A robot's battery hangs through an opening in its chassis pan and needs something to carry it from below. Heights are from the floor; x and y from the middle of the opening.

- Pack: 132 (x) × 292 (y) × 90 high, 5 kg, lower edges rounded to 3. Its underside must sit at height 34.
- Pan: underside at height 80, opening 142 × 294, which holds the pack lengthwise. Beside it the pan is solid out to x = ±94.
- M5 nuts in the pan at x = ±84, y = ±45 and ±125.
- Moving suspension parts begin at x = ±97.
- Keep at least 25 above the floor.
- Jolts at sills: take three times the pack's weight, 150 N.
- The pack is changed in the workshop, from underneath. Floors are mopped.

Needed: 2,000 a year.

The pan already holds the pack lengthwise, so the carrier needs a floor and two sides but no ends. That is a hat section: one laser-cut blank of 2 mm DC01 steel with four bends, powder-coated against mop water.

The floor's top is at height 34 and its underside at 32, above the 25 asked. The legs stand 134 apart inside, 1 mm clear of the pack on each side, and the 2 mm bend radius fits under the pack's rounded edges. The brims lie flat against the pan and end at x = ±93, on solid metal and 4 clear of the suspension.

Under 150 N spread over the floor, the moment is 150 × 134 / 8 = 2.5 N m. Over the 290 mm length that is 13 MPa, so 2 mm is ample. Eight M5 screws go in from below, and tray and pack come down together.

The part in build123d (millimetres):

```python
"""Battery tray."""

from math import cos, radians, sin, tan
from build123d import *

HALF_W = 210
HALF_D = 245
WALL = 3
FACE = -HALF_D
SIDES = (-1, 1)
BRACKET_INSET = 15
BRACKET_DROP = 39
BRACKET_REACH = 17
BRACKET_T = 3
STUD_DROP = 35
STUD_BRACKET_W = 22
RECESS_Z1 = 955
RECESS_DEPTH = 30
CAMERA_TILT = 25
PAN_Z, PLATE_T = 80, 3
PAN_TOP = PAN_Z + PLATE_T
PAN_FLANGE_X = 204.9
PAN_FLANGE_Z = 42
DECK_Z = 195
ARM_W = 25
ARM_H = 20
ARM_DROOP = 11
PIVOT_Y = 100
PIVOT_Z = 45
ARM_TOP = PIVOT_Z + ARM_H / 2
CLEVIS_Y = 88
BUSH_FLANGE_T, PIVOT_PLAY = 1, 0.8
CLEVIS_GAP = ARM_W + 2 * BUSH_FLANGE_T + PIVOT_PLAY
CLEVIS_EYE, CLEVIS_EYE_R = (PIVOT_Y - CLEVIS_Y, PAN_Z - PIVOT_Z), 9
SPRING_Y = -52
SPRING_D = 40
REBOUND_Y = -127
REBOUND_H = 20
REBOUND_T = 4
REBOUND_LEG_Y = -97
REBOUND_LAP = 12
BATTERY, BATTERY_Z = (132, 292, 90), 34
GUARD_X = 86
GUARD_Z = 88
GUARD_T = 2
GUARD_FLANGE = 18
TRAY_T = 2
PAD_T = 3
BATTERY_TRAY_L = 290
TRAY_Z = BATTERY_Z + BATTERY[2] + PAD_T
BATTERY_TRAY_SCREWS = [(sx * 84, y) for y in (-125, -45, 45, 125) for sx in SIDES]
LIDAR_Z = 159
LIDAR_W = 60
DROP_TILT = 30
DROP_T = 2
DROP_FOOT = 16
DROP_FLAP = 24
ROOF_Z = 969
ROOF_TOP = ROOF_Z + PLATE_T
UPRIGHT = 20
UPRIGHT_X = 174
GUIDE_X = UPRIGHT_X - UPRIGHT / 2
BEARER_T = 2
BEARER_FOOT = 19
BEARER_LIP = 21
HOOK_PLAY = 0.3
HOOK_X = HALF_W - BRACKET_INSET
TOP = (Align.CENTER, Align.CENTER, Align.MAX)
CLEAR = {3: 3.4, 4: 4.5, 5: 5.5, 6: 6.6, 8: 9}  # ISO 273 medium


def level(z):
    return Plane.XY.offset(z)


def outline(points, radius=0):
    turn = sum(a[0] * b[1] - a[1] * b[0] for a, b in zip(points, points[1:] + points[:1]))
    with BuildSketch() as sketch:
        Polygon(*(points if turn > 0 else points[::-1]), align=None)
        if radius:
            fillet(sketch.vertices(), radius)
    return sketch.sketch


def bent(corners, t, plane, width):
    """A strip of thickness t along a middle line through the corners, bent to an inside radius of t."""
    points = [Vector(*c) for c in corners]
    ways = [(b - a).normalized() for a, b in zip(points, points[1:])]
    sides, radii = {1: [], -1: []}, []
    for point, before, after in zip(points, ways[:1] + ways, ways + ways[-1:]):
        mitre = Vector(0, 0, 1).cross(before + after) * (t / 2 / (1 + before.dot(after)))
        for side in SIDES:
            corner = point + mitre * side
            sides[side].append((corner.X, corner.Y))
            if before != after:
                radii.append((corner, t if before.cross(after).Z * side > 0 else 2 * t))
    with BuildPart() as part:
        with BuildSketch(plane) as section:
            add(outline(sides[-1] + sides[1][::-1]))
            for corner, radius in radii:
                fillet(section.vertices().sort_by_distance(corner)[0], radius)
        extrude(amount=width / 2, both=True)
    return part.part


def holes(plane, points, d, depth):
    """Holes that go down from the plane."""
    with Locations(*[plane.location * Pos(*p) for p in points]):
        Cylinder(d / 2, depth, align=TOP, mode=Mode.SUBTRACT)


CAMERA_PLANE = Plane((0, FACE + RECESS_DEPTH / 2, RECESS_Z1 - RECESS_DEPTH / 2 * tan(radians(CAMERA_TILT))),
                     x_dir=(1, 0, 0), z_dir=(0, -sin(radians(CAMERA_TILT)), -cos(radians(CAMERA_TILT))))


def channel(half, web_z, tip_z):
    return [(-half, tip_z), (-half, web_z), (half, web_z), (half, tip_z)]


def hat(half, web_z, brim, brim_z):
    return [(-brim, brim_z), *channel(half, web_z, brim_z), (brim, brim_z)]


CONTACT_T = 0.8
CONTACT_L = 31
CAMERA_BODY = (80, 18, 28)
CAMERA_BACK = CAMERA_PLANE.offset(-WALL - 0.5 - CAMERA_BODY[2])
CAMERA_BRACKET_T = 1.5
CAMERA_FOOT_Y = -190
CAMERA_SEAT = CAMERA_BACK.offset(-CAMERA_BRACKET_T / 2).origin
CAMERA_KNEE_Z = ROOF_TOP + CAMERA_BRACKET_T / 2
BEARER_REACH = HOOK_X + HOOK_PLAY + BEARER_T / 2 - GUIDE_X


def level_again(y, z):
    """Where a point of the robot's fully drooped suspension arm lies when that arm is level."""
    arm = Vector(0, y - PIVOT_Y, z - PIVOT_Z).rotate(Axis.X, -ARM_DROOP)
    return PIVOT_Y + arm.Y, PIVOT_Z + arm.Z


REBOUND_TIP = level_again(REBOUND_Y - REBOUND_LAP, PAN_TOP + REBOUND_H + REBOUND_T / 2)
REBOUND_KNEE_Z = REBOUND_TIP[1] - (REBOUND_LEG_Y - REBOUND_TIP[0]) * tan(radians(ARM_DROOP))
SECTIONS = {
    "pan": (channel(PAN_FLANGE_X - PLATE_T / 2, PAN_Z + PLATE_T / 2, PAN_FLANGE_Z), PLATE_T, Plane.XZ),
    "deck": (channel(202, DECK_Z + PLATE_T / 2, DECK_Z - 22), PLATE_T, Plane.XZ),
    "battery tray": (hat(BATTERY[0] / 2 + 2, BATTERY_Z - TRAY_T / 2, 93, PAN_Z - TRAY_T / 2), TRAY_T, Plane.XZ),
    "electronics tray": (hat(BATTERY[1] / 2 + 4, TRAY_Z + TRAY_T / 2, 175, PAN_TOP + TRAY_T / 2), TRAY_T, Plane.YZ),
    "lidar cradle": (hat(LIDAR_W / 2 + 5, LIDAR_Z - TRAY_T / 2, 57, DECK_Z - TRAY_T / 2), TRAY_T, Plane.XZ),
    "clevis": (channel((CLEVIS_GAP + PLATE_T) / 2, PLATE_T / 2, CLEVIS_EYE[1] + CLEVIS_EYE_R), PLATE_T, Plane.XZ),
    "splash guard": ([(GUARD_X + GUARD_T / 2, GUARD_Z), (GUARD_X + GUARD_T / 2, DECK_Z - GUARD_T / 2), (GUARD_X + GUARD_FLANGE, DECK_Z - GUARD_T / 2)],
                     GUARD_T, Plane.XZ),
    "rebound plate": ([(SPRING_Y + SPRING_D / 2, ARM_TOP + REBOUND_T / 2), (REBOUND_LEG_Y, ARM_TOP + REBOUND_T / 2), (REBOUND_LEG_Y, REBOUND_KNEE_Z),
                       REBOUND_TIP], REBOUND_T, Plane.YZ),
    "drop bracket": ([(-DROP_FOOT, DROP_T / 2), (0, DROP_T / 2),
                      (DROP_FLAP * cos(radians(DROP_TILT)), DROP_T / 2 + DROP_FLAP * sin(radians(DROP_TILT)))], DROP_T, Plane.YZ),
    "stud bracket": ([(BRACKET_REACH + 8, BRACKET_T / 2), (BRACKET_T / 2, BRACKET_T / 2), (BRACKET_T / 2, -STUD_DROP - STUD_BRACKET_W / 2)], BRACKET_T,
                     Plane.YZ),
    "cover bracket": ([(BRACKET_REACH + 8, BRACKET_T / 2), (BRACKET_T / 2, BRACKET_T / 2), (BRACKET_T / 2, -BRACKET_DROP - 7)], BRACKET_T, Plane.YZ),
    "panel bearer": ([(BEARER_T / 2, BEARER_FOOT), (BEARER_T / 2, BEARER_T / 2), (BEARER_REACH, BEARER_T / 2), (BEARER_REACH, BEARER_LIP)], BEARER_T,
                     Plane.XZ),
    "charging strip": (channel((CONTACT_L - CONTACT_T) / 2, -CONTACT_T / 2, -17), CONTACT_T, Plane.XZ),
    "camera bracket": ([(CAMERA_FOOT_Y + 8, CAMERA_KNEE_Z), (CAMERA_SEAT.Y + (CAMERA_SEAT.Z - CAMERA_KNEE_Z) / tan(radians(CAMERA_TILT)),
                                                             CAMERA_KNEE_Z),
                        (CAMERA_SEAT.Y - 5.5 * cos(radians(CAMERA_TILT)), CAMERA_SEAT.Z + 5.5 * sin(radians(CAMERA_TILT)))], CAMERA_BRACKET_T,
                       Plane.YZ),
}

with BuildPart() as tray:
    add(bent(*SECTIONS["battery tray"], BATTERY_TRAY_L))
    holes(level(PAN_Z), BATTERY_TRAY_SCREWS, CLEAR[5], TRAY_T)

result = tray.part
```
